Design the shaft that carries a knob's turn through a safe's door to the crank behind it. Depths are measured along its axis from the door's front face, positive to the front.

- Bearing: a steel bush with a 10 mm reamed bore, from 0 to -19.6.
- Knob: plastic, with a socket 14.3 mm round and 7.3 mm across two flats, open at +2 and ending at +15. The knob is held in place by others.
- Crank: a 3 mm steel plate that must sit from -20 to -23, with a hole 10 mm round and 7.1 mm across flats. Its flats are parallel to the knob's. It has to be clamped tight to the shaft, while the shaft turns freely.

The shaft goes in from the front and must not pass through. A hand forces the blocked knob with 3.5 N m. Indoor use; 20,000 a year.

Flats at both ends pass the torque without pins or keys. The shaft is turned from 11SMnPb30 bar in two chuckings, its flats are milled, and it is zinc-plated.

The journal is 9.9 mm. A collar of 14 mm, 2 mm thick, rests on the front of the bush and stops the shaft passing through. The nose keeps the collar's diameter and runs 9 mm into the knob. That width matters: its 7 mm flats press on the plastic with about 16 MPa at 3.5 N m.

At the tail, flats of 7 mm leave a shoulder at -20 for the crank, 0.4 mm behind the bush, which is the end play. The tail ends 0.3 mm short of the crank's rear face, so an M4 screw in its end, over a large 12 mm washer, clamps the crank and not the shaft. Without the washer, the screw's 8 mm head would overlap the crank's 7.1 mm wide hole by only 0.45 mm a side. Torsion there is about 35 MPa.

The model, in CadQuery:

```python
"""Shaft. The knob drives the flats of the nose, which is as wide as the collar; flats at the tail drive the crank."""

import cadquery as cq

PLATE = 3
CRANK_Z = -23
SHAFT_D, SHAFT_FLATS, COLLAR_D, COLLAR_T, SHAFT_NOSE, SHAFT_SHORT = 9.9, 7, 14, 2, 9, 0.3  # the tail ends short, so that its screw clamps the crank


def turned(*profile):
    """A solid about z from its half section (radius, z)."""
    return cq.Workplane("XZ").polyline(profile).close().revolve(360, (0, 0, 0), (0, 1, 0))


r, collar, nose, tail = SHAFT_D / 2, COLLAR_D / 2, COLLAR_T + SHAFT_NOSE, CRANK_Z + SHAFT_SHORT
shaft = turned((0, tail), (r - 0.3, tail), (r, tail + 0.3), (r, 0), (collar, 0), (collar, nose - 0.5), (collar - 0.5, nose), (0, nose))
for z in (COLLAR_T, CRANK_Z + PLATE - SHAFT_NOSE):
    shaft = shaft.cut(
        cq.Workplane("XY", origin=(0, 0, z))
        .rarray(SHAFT_FLATS + r, 1, 2, 1)
        .rect(r, COLLAR_D)
        .extrude(SHAFT_NOSE)
    )
shaft = shaft.cut(turned((0, tail), (2, tail), (2, tail + 9), (1.65, tail + 9), (1.65, tail + 12), (0, tail + 13)))  # M4

result = shaft
```
